The left end of a behind-the-head band rests on the temple, holds a microphone and sends a cord to the ear. Design its body; a lid closes the outer side.

Lengths run forward from the arm's end, heights from the band's lower edge, depths inward from the lid's seam.
- Soft arm: 4.0 to 10.5 high, 3.6 deep.
- Its stiff tenon: 2.5 x 3.2, 7 long, centred 1.1 deep and 7.25 high, rising 3° forward. A lug stands 0.6 inward, from 5.15 to 6.95 along.
- Microphone in a rubber boot, 5.6 across and 2.9 tall, to be squeezed by 0.4 behind a 2.4 sound hole.
- Foam wind cover over that hole: oval, 4.4 x 8, sunk 1.2.
- Cord: 1 mm, with a 2.5 knot that takes its pull. Its strain relief has a 3.8 x 4.4 oval foot and a shank 2.1 across, 4.5 long.
- Lid: its lip reaches 0.8 past the seam into the hollow.
- Skin contact, sweat. 30,000 a year.

The tenon decides the rear end. The pod is solid there for 4.9 mm, with a seat 0.1 mm clear of the tenon, and the hollow starts just behind. The lug drops in behind that wall and keeps the pod from pulling off. It has about 0.1 mm of play there; behind 5 mm, the lean of wall and tenon would leave it less than 0.05 mm.

The top slopes down by 18° toward the nose and is thickened to a flat underside, about 2.2 mm thick. The microphone boot seals against it, pressed up by two ribs. The wind cover's seat lies above, over the sound hole.

A fin rises 6.5 mm to meet the strain relief's foot, with a 3 mm blend at its base. Its bore is 1.9 mm, tapering to 1.8, so it grips the 2.1 mm shank. Below, it narrows to 1.2 mm, which passes the cord but not the knot. Bore and wind cover's seat point the same way, so one slide forms both.

The body is injection-moulded PC-ABS with walls of 1.0 to 1.1 mm. The hollow's front and rear walls lean by 1°, so that it shortens toward its floor and the body draws off the mould's core. Leaning the other way, they would make it about 0.1 mm longer at each end at its floor than at the seam, and the body would catch.

The model, in FreeCAD:

```python
"""Left pod."""

from math import asin, cos, degrees, radians, sin, sqrt, tan

import FreeCAD as App
import Part
from FreeCAD import Vector

SIDES = (-1, 1)
LEAN, BEVEL, CREASE = 3, 20, 0.15  # top and bottom fall away from a crease just outside the seam
WALL = 1.0
LIP_HIGH = 0.8
PLAY = 0.1
DRAFT = 1
LAND = 0.3
SQUEEZE = 0.2  # on the diameter of soft necks in their holes
END = 48
ARM_BENDS, ARM_STRAIGHT = ((38, 30), (235, 90 - END - 30)), 2  # radius and angle
ARM_END = (4, 10.5, 3.8, 1.4, 2.1, 0.1)
CORE_W = 2.5
CORE_H = 3.2
ROOT_Z = 3.7
TENON_Y = CREASE - CORE_W / 2
TENON_L = 7
R_POD, POD_WIDEST, NOSE_ROUND = 45, 4, 0.5
POD_ROWS = {0: ARM_END, 4: (3.9, 11.1, 5.3, 1.5, 2.2, 0.11), 8: (2.9, 11.2, 7, 1.7, 2.5, 0.13),
            12: (1.7, 10.5, 8.6, 2, 2.6, 0.14), 16: (0.7, 9.3, 9.7, 2.2, 2.6, 0.14), 20: (0.2, 8, 10, 2.2, 2.4, 0.12),
            24: (0, 6.6, 9.2, 2, 2, 0.1), 27: (0.1, 5.5, 7.8, 1.8, 1.8, 0.1), 29.5: (0.3, 4.4, 6.2, 1.5, 1.5, 0.1),
            31.3: (0.6, 3.4, 4.4, 1.2, 1.3, 0.1), 32.6: (1, 2.4, 2.2, 0.9, 0.8, 0.1)}
POD_CENTRE = -sqrt(R_POD ** 2 - POD_WIDEST ** 2)
POD_ROOM = (4.9, 28.2)  # at the seam; the rear wall leans toward the tenon's lug
POD_WALL = 1.1
CEILING = 2.4
DECK_AT, DECK_TILT = 20, 18
MIC_X = -6.7
COVER_Y = -0.8
COVER_W = 4.4
COVER_L = 8
COVER_TURN = -12
COVER_SUNK = 1.2
BOOT_D = 5.6
BOOT_H = 2.9
BOOT_PORT = 2.4
BOOT_SQUEEZE = 0.4 / 2 * 2
STEM_X, STEM_Y, FIN_BLEND = -11.7, -4.2, 3
FIN_ROWS = ((-3.4, 0.6, -2, 4.6, 11), (0, 0.3, -1.4, 4.2, 8.2), (3.2, 0.1, -0.4, 3.9, 5.7), (6.5, 0, 0, 3.8, 4.4))  # height, middle (x, y), width, length
FIN_H = FIN_ROWS[-1][0]
SHANK_D, SHANK_L, CORD_HOLE = 2.1, 4.5, 1.2


def bezier(*poles):
    curve = Part.BezierCurve()
    curve.setPoles(list(poles))
    return curve.toShape()


def oval(width, length, centre):
    """An upright ellipse, with its length along y."""
    ellipse = Part.Ellipse(centre + Vector(0, length / 2, 0), centre - Vector(width / 2, 0, 0), centre)
    return Part.Wire([ellipse.toShape()])


def loft(outlines):
    """A smooth solid through the outlines, of degree 8 at most."""
    return Part.makeLoft(outlines, True, False, False, 8)


def flank(depth, z0, z1, corner, crown, lean):
    """One side of a section, from the top crease round to the bottom one."""
    mid = (z0 + z1) / 2
    reach = depth - crown * (z1 - mid) * depth / abs(depth)
    crease = Vector(0, 0, z1)
    knee = Vector(reach, 0, z1 - abs(reach) * tan(radians(lean)))
    belly = Vector(depth, 0, mid)
    a, b = (knee + (p - knee) * min(corner / (p - knee).Length, 0.8) for p in (crease, belly))

    def low(*points):
        return [Vector(p.x, 0, 2 * mid - p.z) for p in points]

    return [Part.makeLine(crease, a), bezier(a, knee, b), bezier(b, belly, *low(b)),
            bezier(*low(b, knee, a)), Part.makeLine(*low(a, crease))]


def section(row, tall=0, deep=0):
    """A row's outline, drawn in by tall at top and bottom and by deep at its faces."""
    z0, z1, inner, outer, corner, crown = row
    shape = (z0 + tall, z1 - tall, corner - deep / 2, crown)
    outline = Part.Wire(flank(deep - inner, *shape, LEAN) + flank(outer - deep, *shape, BEVEL)[::-1])
    return outline.translated(Vector(CREASE, 0, 0))


def between(a, b, share):
    return tuple(u + (v - u) * share for u, v in zip(a, b))


(shoulder, first), (sweep, second) = ARM_BENDS
ARM_REACH = (shoulder * (cos(radians(END)) - cos(radians(END + first))) + ARM_STRAIGHT * sin(radians(END + first))
             + sweep * (cos(radians(END + first)) - cos(radians(END + first + second))))
POD_Z = sum(ARM_END[:2]) / 2
RISE = degrees(asin((POD_Z - ROOT_Z) / ARM_REACH))


def pod_row(s):
    a, b = next((a, b) for a, b in zip(POD_ROWS, list(POD_ROWS)[1:]) if s <= b)
    return between(POD_ROWS[a], POD_ROWS[b], (s - a) / (b - a))


def seam_x(s):
    return POD_CENTRE + sqrt(R_POD ** 2 - (s - POD_WIDEST) ** 2)


def pod_body(tall=0, deep=0, span=None, draft=0):
    """The pod and its lid as one. A room runs over span, and draft tilts its ends."""
    steps = [span[0], *(s for s in POD_ROWS if span[0] + 1.5 < s < span[1] - 1.5), span[1]] if span else list(POD_ROWS)
    turns = [draft, *[0] * (len(steps) - 2), -draft]
    body = loft([
        section(pod_row(s), tall, deep).rotated(Vector(), Vector(0, 0, 1), turn).translated(Vector(seam_x(s), -s, 0))
        for s, turn in zip(steps, turns)])
    if span:
        return body
    nose = min(body.Faces, key=lambda face: face.CenterOfMass.y)
    return body.makeFillet(NOSE_ROUND, nose.Edges)


def pod_inside(back=0):
    # half a turn keeps the cylinder's own seam line away from the pod
    cylinder = Part.makeCylinder(R_POD - back, 80).rotated(Vector(), Vector(0, 0, 1), 180)
    return cylinder.translated(Vector(POD_CENTRE, -POD_WIDEST, -30))


def pod_seat():
    half = CORE_H / 2 + PLAY
    x0, x1 = TENON_Y - CORE_W / 2 - PLAY, CREASE + 2 * PLAY
    seat = Part.makeBox(x1 - x0, 2 * TENON_L + PLAY, 2 * half, Vector(x0, -TENON_L - PLAY, -half))
    return seat.rotated(Vector(), Vector(1, 0, 0), -RISE).translated(Vector(0, 0, POD_Z))


DECK = App.Placement(Vector(0, -DECK_AT, POD_ROWS[DECK_AT][1]), App.Rotation(Vector(1, 0, 0), DECK_TILT))
STEM = DECK * App.Placement(Vector(STEM_X, STEM_Y, 0), App.Rotation())
COVER = DECK * App.Placement(Vector(MIC_X, COVER_Y, 0), App.Rotation(Vector(0, 0, 1), COVER_TURN))


def rib(tip, width, height, length):
    """A rib under the deck, which grows with its draft from the tip inward."""
    growth = 2 * length * tan(radians(DRAFT))
    x, y, z = tip
    outlines = []
    for along, extra in ((0, 0), (length, growth)):
        w, h = (width + extra) / 2, (height + extra) / 2
        corners = ((-w, -h), (-w, h), (w, h), (w, -h), (-w, -h))
        outlines.append(Part.makePolygon([Vector(x - along, y + v, z + u) for v, u in corners]))
    solid = loft(outlines)
    solid.Placement = DECK
    return solid


def deck_openings(top=FIN_H + 1):
    """The wind cover's seat and sound hole, and the bore for strain relief and cord."""
    seat = Part.Face(oval(COVER_W, COVER_L, Vector(0, 0, -COVER_SUNK))).extrude(Vector(0, 0, top + COVER_SUNK))
    seat.Placement = COVER
    port = Part.makeCylinder(BOOT_PORT / 2, CEILING)
    port.Placement = DECK * App.Placement(Vector(MIC_X, 0, -CEILING - 0.2), App.Rotation())
    grip, floor = SHANK_D - SQUEEZE, FIN_H - SHANK_L - LAND
    outline = [(0, -CEILING - LAND), (CORD_HOLE, -CEILING - LAND), (CORD_HOLE, floor), (grip - PLAY, floor),
               (grip, FIN_H), (grip, top), (0, top)]  # diameter, z
    profile = Part.makePolygon([Vector(d / 2, 0, z) for d, z in outline + outline[:1]])
    bore = Part.Face(profile).revolve(Vector(), Vector(0, 0, 1), 360)
    bore.Placement = STEM
    return [seat, port, bore]


def ceiling():
    """Thickens the deck to a flat underside for the boot and the cord's knot."""
    return rib((0, STEM_Y, 0.15), 2 * (COVER_Y + COVER_L / 2 + 2 * LAND - STEM_Y), 2 * CEILING, 18)


def make_fin():
    fin = loft([oval(width, length, Vector(x, y, z)) for z, x, y, width, length in FIN_ROWS])
    fin.Placement = STEM
    return fin


def make_pod():
    body, fin = pod_body(), make_fin()
    skins = body.Shells + fin.Shells

    def at_fin_root(edge):
        middle = Part.Vertex(edge.discretize(3)[1])
        return all(skin.distToShape(middle)[0] < 0.01 for skin in skins)

    pod = body.fuse(fin)
    pod = pod.makeFillet(FIN_BLEND, [edge for edge in pod.Edges if at_fin_root(edge)])
    pod = pod.cut(pod_body(WALL, POD_WALL, POD_ROOM, DRAFT))  # shortens toward its floor

    midwall = pod_body(WALL / 2, WALL / 2, (POD_ROOM[0] - 1, POD_ROOM[1] + 0.7))
    pod = pod.fuse(ceiling().common(midwall))
    for y in SIDES:  # squeeze the boot against the deck
        rail = rib((MIC_X / 2, y * (BOOT_D - WALL) / 2, BOOT_SQUEEZE - CEILING - BOOT_H - 3), WALL, 6, 14)
        pod = pod.fuse(rail.common(midwall).common(pod_inside(LIP_HIGH + PLAY)))

    pod = pod.common(pod_inside())
    for opening in deck_openings() + [pod_seat()]:
        pod = pod.cut(opening)
    return pod


result = make_pod().mirror(Vector(), Vector(1, 0, 0))
Part.show(result)
```
